Design the lid over the gears of a slim wing servo. Datum: centre of its lower seam, z up, y lengthwise.

The body below is 10 × 30, corners 1. Its spigot is 8.36 wide with round ends centred at y ±8.5, widening to 9.06 across round y 8.5.

The output turns at y 8.5: wheel 8.8 across up to z 7.4, then a 5 × 9 × 2.5 ball bearing from z 7.6 (outer ring 7.9 inside) carrying 236 N at stall with the pushrod 11.4 mm out, then a 5 mm shaft upward. The horn starts at z 12.6.

Two fixed pins need upper support: 1 mm at y -2.3, tip z 9.0 ±0.25, its gears ending at z 4.62; and 1.5 mm at y 2.8, tip z 9.5, its gears ending at z 7.57.

Four M1.6 × 22 screws, heads 2.8 × 1.2, stand at x ±3.7, y ±13.7; their threads start at z -8. Two M2.5 frame screws run along x at y ±18.2, z 6.5, and take up to 80 N. Keep it light; 3,000 a year.

The bearing settles the design: 9 mm in a 10 mm body leaves a 0.5 wall under 236 N. That calls for metal, and for weight I choose 6061-T6, milled and anodised. The seat is bored from below in one piece and is 0.01 under the ring. A 0.4 lip holds the bearing in, relieved inside 7.2 so that it touches only the outer ring.

The gear room is 8.4 wide and opens to 9.1 round the output. A 3 mm boss comes down to z 4.65 to support the thin pin and take its gears' thrust, with 0.03 of play. The gears on the other pin run against the ceiling at z 7.6. Both pin holes are 0.02 over size so that the lid lifts off by hand. Beyond the pins the ceiling is hollowed to a 1.2 roof to save weight.

Corner reliefs 1.1 deep seat the screw heads and leave 4.6 of thread engaged. The two beside the bearing thin its wall from z 9.4 to 10.1, where the sides have 0.5. An inner corner radius of 1.6 would leave only 0.15 to the seat, so I make it 2, which leaves 0.3 and still clears the heads by 0.18. The end lugs are 1.8 thick and 8 high, with 3 × 6.2 slots. The 1.3 strip outside a slot bends to about 120 MPa at 80 N.

The part in build123d (millimetres):

```python
"""Top case."""

from collections import namedtuple
from build123d import *

CASE_W, CASE_L, CASE_R = 10, 30, 1
BOTTOM_H, MIDDLE_H, TOP_H = 16, 8, 10.5
EDGE_BREAK, TUMBLED_EDGE = 0.15, 0.1
FINE_LEAD_IN = 0.1
WALL = 0.8
ROOM_W = CASE_W - 2 * WALL
MOTOR_Y, OUTPUT_Y = -6.5, 8.5
LUG_T, LUG_OUT, LUG_ROOT_R = 1.8, 6, 0.5
END_LUG_H, END_LUG_R, END_SLOT_OUT = 8, 1, 3.2
SLOT_W, SLOT_L = 3, 6.2
BOTTOM_Z = LUG_OUT
MIDDLE_Z = BOTTOM_Z + BOTTOM_H
TOP_Z = MIDDLE_Z + MIDDLE_H
ROOF_Z = TOP_Z + TOP_H
SCREW_INSET = 1.3
SCREW_SPOTS = [(sx * (CASE_W / 2 - SCREW_INSET), sy * (CASE_L / 2 - SCREW_INSET)) for sx, sy in ((1, 1), (-1, 1), (-1, -1), (1, -1))]
SCREW_CLEAR_D = 1.7  # ISO 273 fine
RELIEF, RELIEF_R, RELIEF_DEPTH = 3, 2, 1.1  # the radius leaves 0.3 to the bearing's seat
MODULE = 0.3
Stage = namedtuple("Stage", "pinion pinion_d wheel wheel_d shift face backlash")
STAGES = {
    1: Stage(7, 2.9, 21, 6.55, 0.55, 0.6, 0.05),
    2: Stage(8, 3.2, 26, 8.1, 0.5, 0.6, 0.04),
    3: Stage(9, 3.5, 25, 7.8, 0.45, 0.7, 0.03),
    4: Stage(9, 3.5, 25, 7.8, 0.45, 1.6, 0.02),
    5: Stage(10, 3.8, 28, 8.8, 0.35, 2.8, 0.02),
}
FACE = {n: s.face for n, s in STAGES.items()}
CENTRES = {n: MODULE * (s.pinion + s.wheel) / 2 for n, s in STAGES.items()}
LIGHT_PRESS = 0.01
SLIP = 0.02
THRUST, END_PLAY = 0.12, 0.03  # length of a hub, and play at each thrust face
WHEEL_GAP = 0.25
OUTPUT_GAP = 0.2
DECK_Z = TOP_Z
WHEEL_Z = {n: DECK_Z + END_PLAY + THRUST + sum(FACE[k] + WHEEL_GAP for k in range(1, n)) for n in range(1, 5)}
WHEEL_Z[5] = WHEEL_Z[4] + FACE[4] + OUTPUT_GAP
Pin = namedtuple("Pin", "y d length z headroom")
MOTOR_FACE_Z = TOP_Z - 1
PIN_A = Pin(MOTOR_Y + CENTRES[1], 1, 10, MOTOR_FACE_Z, 0.4)
PIN_B = Pin(OUTPUT_Y - CENTRES[5], 1.5, 12, 27.5, 0.1)
Bearing = namedtuple("Bearing", "bore outside width inner_land outer_land")
UPPER_BEARING = Bearing(5, 9, 2.5, 6, 7.9)  # MR95, the largest that the case takes round the spline
LOWER_BEARING = Bearing(2.5, 7, 2.5, 3.8, 5.6)  # 692X
UPPER_SEAT_D, LOWER_SEAT_D = (b.outside - LIGHT_PRESS for b in (UPPER_BEARING, LOWER_BEARING))
ROOF_LIP = 0.4
UPPER_BEARING_Z = ROOF_Z - ROOF_LIP - UPPER_BEARING.width
SHAFT_HOLE_D = 5.5
LIP_RELIEF_D, LIP_RELIEF = 7.2, 0.1
OUTPUT_ROOM_D, ROOM_BLEND_R = UPPER_BEARING.outside + 0.1, 5  # it widens round the output wheel and its bearing
CEILING_Z = UPPER_BEARING_Z
VAULT_Z = ROOF_Z - 1.2
BOSS_D = 3
BOSS_Z = WHEEL_Z[4] + FACE[4] + WHEEL_GAP
PIN_MOUTHS = [(PIN_A, BOSS_Z), (PIN_B, CEILING_Z)]
ON_FLOOR = (Align.CENTER, Align.CENTER, Align.MIN)


def level(z):
    return Plane.XY.offset(z)


def gear_room(play=0):
    """Outline of the room in the top case, and with play that of the spigot"""
    with BuildSketch(mode=Mode.PRIVATE) as room:
        SlotCenterToCenter(2 * OUTPUT_Y, ROOM_W - play, rotation=90)
        with Locations((0, OUTPUT_Y)):
            Circle((OUTPUT_ROOM_D - play) / 2)
        fillet(room.vertices().filter_by_position(Axis.Y, 0, OUTPUT_Y, inclusive=(False, False)), ROOM_BLEND_R + play / 2)
    return room.sketch


with BuildPart() as case:
    # End lugs, blended into the body at their roots
    with BuildSketch(Plane.YZ):
        with Locations((0, TOP_H - END_LUG_H / 2)):
            RectangleRounded(CASE_L + 2 * LUG_OUT, END_LUG_H, END_LUG_R)
            with GridLocations(CASE_L + 2 * END_SLOT_OUT, 0, 2, 1):
                SlotOverall(SLOT_L, SLOT_W, rotation=90, mode=Mode.SUBTRACT)
    extrude(amount=LUG_T / 2, both=True)
    chamfer(case.faces().filter_by(Axis.X).edges(), TUMBLED_EDGE)
    with BuildSketch(level(TOP_H)):
        Rectangle(LUG_T + 2 * LUG_ROOT_R, CASE_L + 2 * LUG_ROOT_R)
        with GridLocations(LUG_T + 2 * LUG_ROOT_R, CASE_L + 2 * LUG_ROOT_R, 2, 2):
            Circle(LUG_ROOT_R, mode=Mode.SUBTRACT)
    extrude(amount=-END_LUG_H)
    # Body
    with BuildSketch():
        RectangleRounded(CASE_W, CASE_L, CASE_R)
    extrude(amount=TOP_H)
    # Corner reliefs and holes for the case screws
    with BuildSketch(level(TOP_H)):
        with GridLocations(CASE_W, CASE_L, 2, 2):
            RectangleRounded(2 * RELIEF, 2 * RELIEF, RELIEF_R)
    extrude(amount=-RELIEF_DEPTH, mode=Mode.SUBTRACT)
    roof_edges = case.faces().sort_by(Axis.Z)[-1].edges()
    chamfer([e for e in roof_edges if abs(e.center().X) > LUG_T and abs(e.center().Y) < CASE_L / 2 - EDGE_BREAK], EDGE_BREAK)
    with Locations(*SCREW_SPOTS):
        Hole(SCREW_CLEAR_D / 2)
    # Gear room with the boss of pin A, and a vault over the motor
    extrude(gear_room(), amount=BOSS_Z - TOP_Z, dir=(0, 0, 1), mode=Mode.SUBTRACT)
    chamfer(case.faces().sort_by(Axis.Z)[0].inner_wires().sort_by(SortBy.LENGTH)[-1].edges(), FINE_LEAD_IN)
    with BuildSketch(level(BOSS_Z - TOP_Z)):
        add(gear_room())
        with Locations((0, PIN_A.y)):
            Circle(BOSS_D / 2, mode=Mode.SUBTRACT)
    extrude(amount=CEILING_Z - BOSS_Z, mode=Mode.SUBTRACT)
    with Locations((0, -OUTPUT_Y, CEILING_Z - TOP_Z)):
        Cylinder(ROOM_W / 2, VAULT_Z - CEILING_Z, align=ON_FLOOR, mode=Mode.SUBTRACT)
    # Seat of the upper bearing, with a lip that bears on the outer ring only
    with Locations((0, OUTPUT_Y, CEILING_Z - TOP_Z)):
        Cylinder(UPPER_SEAT_D / 2, UPPER_BEARING.width, align=ON_FLOOR, mode=Mode.SUBTRACT)
        Cone(OUTPUT_ROOM_D / 2, UPPER_SEAT_D / 2, (OUTPUT_ROOM_D - UPPER_SEAT_D) / 2, align=ON_FLOOR, mode=Mode.SUBTRACT)
        Cylinder(LIP_RELIEF_D / 2, UPPER_BEARING.width + LIP_RELIEF, align=ON_FLOOR, mode=Mode.SUBTRACT)
        Hole(SHAFT_HOLE_D / 2)
    # Holes for the gear pins
    for pin, mouth in PIN_MOUTHS:
        with Locations((0, pin.y, mouth - TOP_Z)):
            Cylinder((pin.d + SLIP) / 2, pin.z + pin.length + pin.headroom - mouth, align=ON_FLOOR, mode=Mode.SUBTRACT)
            Cone(pin.d / 2 + FINE_LEAD_IN, pin.d / 2, FINE_LEAD_IN, align=ON_FLOOR, mode=Mode.SUBTRACT)

result = case.part
```
